Please design the piece that keeps a small air cylinder centred in its fork. The cylinder's rear eye is 12 mm wide, 16 mm across, and turns on a pin of 5.96 mm diameter. The fork's inner faces are 32.2 mm apart, which leaves 10.1 mm on each side of the eye; one piece goes into each gap, on the pin. The eye rocks by less than 1 degree as the cylinder works. Side forces are only the cylinder's stray ones, a few newtons. Nobody will oil it, and it mustn't rattle or scratch the aluminium eye. 120 a year, two per machine.

A plain ring is enough: it only fills a gap and takes a light side force. I make it 10.0 mm long for the 10.1 mm gap, so two rings leave 0.2 mm in all. The eye can rock freely, yet stays within that distance of the middle.

The bore is 6.2 mm, loose on the pin, since the pin guides the eye and the ring needn't. An outside diameter of 10 mm leaves a 1.9 mm wall and stays inside the eye's 16 mm outline.

Acetal runs dry against both steel and aluminium and won't mark the eye. The ring is drilled and parted off from 10 mm rod, so its outside needs no machining.

CAD program (CadQuery, mm):

```python
"""Eye spacer."""

import cadquery as cq

SPACER_D, SPACER_BORE, SPACER_L = 10, 6.2, 10

result = (
    cq.Workplane("XY")
    .circle(SPACER_D / 2)
    .circle(SPACER_BORE / 2)
    .extrude(SPACER_L)
)
```
